The body of a linear actuator, 478 mm long, carries a guide rail and two end plates. From the motor end, centreline and underside: the 15 mm rail starts at 58 mm, 6 mm up, on eleven M3 screws at 40 mm pitch from 65.5 mm. A bearing block, 20 x 40 mm, stands 8 mm up on M4 screws at 42 and 52 mm, 15.5 mm off centre, and 3 mm dowels at 47 mm, 11.5 mm off. M5 bed screws enter from below at 89, 189, 289 and 389 mm, 24 mm off. End plates have M3 screws 25 mm off, 4.5 and 23.5 mm up, and 3 mm dowels 10 mm up. Sensor brackets clamp anywhere along one side, 29 mm out and 17 mm up. A 37 mm carriage runs inside; its wings pass 28.5 mm up. Overruns pitch the rail with 83 N m. The body is earthed through the end plate at the motor, and the other plate, the rail and the block through the body. 1,200 a year.

The section is constant and only a few faces locate anything, so I extrude a channel in 6063-T6, then mill those faces and anodise it. Both end faces, the rail's seat and the block's bed are masked from the anodising, which insulates, so that the earth passes metal to metal. The channel is 40 mm wide, which leaves 1.5 mm on each side of the carriage. Its walls are 9 mm thick, to hold the bed screws from below and the end plates' screws and dowels, and 27 mm high, 1.5 mm under the wings.

The rail's seat lies 2.5 mm deep in the 8.5 mm floor and is finish-milled. One flank is the reference shoulder, and the other has 0.5 mm of play. The bearing block's bed is milled 41 mm wide in the same set-up, so that block and rail share one datum. The dowel holes are reamed to 2.98 mm for a press fit.

Each side has a T-slot with a 3.2 mm opening, in which M3 strip nuts slide to any position. Strips along both lower edges stand 0.5 mm proud and are milled as side references.

CAD program (CadQuery, mm):

```python
"""Base. x = 0 is its motor end; RAIL_X, RAIL_XS and BLOCK_X count from the motor plate's outer face, 15 mm before it."""

import cadquery as cq

BODY_L = 505
BODY_W = 58
EDGE = 0.3  # broken edges
PITCH = {1.6: 0.35, 2.5: 0.45, 3: 0.5, 4: 0.7, 5: 0.8}
DOWEL_IN = 6
DOWEL_PRESS = 2.98
DOWEL_DRILL, DOWEL_DRILL_DEPTH = 2.8, DOWEL_IN + 0.5  # ahead of the reamer, in the base's ends
MOTOR_PLATE_T = 15
TAIL_PLATE_T = 12
END_HOLE_YS = (-25, 25)
END_SCREWS = [(y, z) for y in END_HOLE_YS for z in (4.5, 23.5)]
END_THREAD = 10
END_DOWELS = [(y, 10) for y in END_HOLE_YS]  # pressed into each end of the base; they place the end plates
BASE_X, BASE_L = MOTOR_PLATE_T, BODY_L - MOTOR_PLATE_T - TAIL_PLATE_T
WALL_H, WALL_CHAMFER, DIE_R = 27, 2, 0.4
CHANNEL_W, FLOOR_Z, RAIL_Z, RAIL_PLAY = 40, 8.5, 6, 0.5
BED_W, BED_Z, BED_R, BED_L = 41, 8, 5.5, 63  # milled into the motor end with the rail's seat, for the bearing block
DATUM_W, DATUM_H = 59, 3.5  # milled reference strip along each lower edge; it stands proud of the end plates and below the brackets
SLOT_Z, SLOT_OPENING = 17, 3.2  # T-slot for M3 strip nuts
SLOT_LIP, SLOT_H, SLOT_DEPTH = 2, 6, 3.5
MOUNT_PITCH, MOUNT_ROWS, MOUNT_COUNT, MOUNT_THREAD = 100, 48, 4, 10  # blind M5 in the feet of the walls
RAIL_X = 73
RAIL_L = 415
RAIL_W = 15
RAIL_PITCH = 40
RAIL_HOLES = 11
BLOCK_X = 52
BLOCK_L = 20
BLOCK_SCREWS = [(x, y) for x in (5, 15) for y in (-15.5, 15.5)]
BLOCK_DOWELS = [(BLOCK_L / 2, side * 11.5) for side in (-1, 1)]
RAIL_XS = [RAIL_X + RAIL_L / 2 + (k - (RAIL_HOLES - 1) / 2) * RAIL_PITCH for k in range(RAIL_HOLES)]
MOUNT_HOLES = [(BASE_L / 2 + (k - (MOUNT_COUNT - 1) / 2) * MOUNT_PITCH, side * MOUNT_ROWS / 2) for side in (-1, 1) for k in range(MOUNT_COUNT)]


def mirrored(half):
    """A closed outline from its right half."""
    return half + [(-u, v) for u, v in reversed(half)] + half[:1]


def facing(normal, points):
    """Places on a face, z pointing out of it."""
    return [cq.Location(cq.Plane(origin=p, normal=normal)) for p in points]


def drill_depth(size, thread):
    """Full-diameter depth of the tap drill under a blind thread."""
    return thread + 2 * PITCH[size]


def tapped_hole(size, thread):
    """Cutter for a blind metric thread, with its tap drill below."""
    core, depth = (size - PITCH[size]) / 2, drill_depth(size, thread)
    outline = [(0, 0), (size / 2, 0), (size / 2, -thread), (core, -thread), (core, -depth), (0, -depth - 0.6 * core)]
    return cq.Workplane("XZ").polyline(outline).close().revolve(360, (0, 0, 0), (0, 1, 0)).val()


def dowel_hole():
    """Cutter for a blind press seat; the dowel stops where the reamer did, with the drilled hole below."""
    r, core = DOWEL_PRESS / 2, DOWEL_DRILL / 2
    outline = [(0, 0), (r + EDGE, 0), (r, -EDGE), (r, -DOWEL_IN), (core, -DOWEL_IN), (core, -DOWEL_DRILL_DEPTH), (0, -DOWEL_DRILL_DEPTH - 0.6 * core)]
    return cq.Workplane("XZ").polyline(outline).close().revolve(360, (0, 0, 0), (0, 1, 0)).val()


def base_section(stock=0.0):
    """The channel; stock is what the die leaves on the underside, the reference strips and the rail seat."""
    side, inner, strip = BODY_W / 2, CHANNEL_W / 2, DATUM_W / 2 + stock
    crest = [(side, WALL_H - WALL_CHAMFER), (side - WALL_CHAMFER, WALL_H), (inner + WALL_CHAMFER, WALL_H), (inner, WALL_H - WALL_CHAMFER)]
    lip_y, slot_y = side - SLOT_LIP / 2, side - SLOT_LIP - SLOT_DEPTH / 2
    return (
        cq.Sketch()
        .polygon(mirrored([(strip, -stock), (strip, DATUM_H), (side, DATUM_H), *crest, (inner, FLOOR_Z)]))
        .push([(-lip_y, SLOT_Z), (lip_y, SLOT_Z)])
        .rect(SLOT_LIP, SLOT_OPENING, mode="s")
        .reset()
        .push([(-slot_y, SLOT_Z), (slot_y, SLOT_Z)])
        .rect(SLOT_DEPTH, SLOT_H, mode="s")
        .reset()
        .vertices(cq.selectors.BoxSelector((-BODY_W, RAIL_Z, -1), (BODY_W, WALL_H + 1, 1)))
        .fillet(DIE_R)
        .reset()
        .push([(RAIL_PLAY / 2, RAIL_Z + stock + FLOOR_Z / 2)])  # the near flank is the rail's reference shoulder
        .rect(RAIL_W + RAIL_PLAY - 2 * stock, FLOOR_Z, mode="s")
        .reset()
    )


# the bed is BED_W wide, not BODY_W: the walls run on to the motor end and carry its upper screws
bed = (
    cq.Workplane("XY", origin=(0, 0, BED_Z))
    .rect(2 * BED_L, BED_W)
    .extrude(WALL_H)
    .edges("|Z")
    .fillet(BED_R)
)

base = (
    cq.Workplane("YZ")
    .placeSketch(base_section())
    .extrude(BASE_L)
    .cut(bed)
    .copyWorkplane(cq.Workplane("XY", origin=(0, 0, WALL_H)))
    .pushPoints([(x - BASE_X, 0) for x in RAIL_XS])
    .hole(3)
    .pushPoints([(BLOCK_X - BASE_X + x, y) for x, y in BLOCK_SCREWS])
    .hole(4)
    .pushPoints([(BLOCK_X - BASE_X + x, y) for x, y in BLOCK_DOWELS])
    .hole(DOWEL_PRESS)
)

for place in facing((0, 0, -1), [(x, y, 0) for x, y in MOUNT_HOLES]):
    base = base.cut(tapped_hole(5, MOUNT_THREAD).moved(place))
for x, way in ((0, -1), (BASE_L, 1)):
    for place in facing((way, 0, 0), [(x, y, z) for y, z in END_SCREWS]):
        base = base.cut(tapped_hole(3, END_THREAD).moved(place))
    for place in facing((way, 0, 0), [(x, y, z) for y, z in END_DOWELS]):
        base = base.cut(dowel_hole().moved(place))

result = base
```
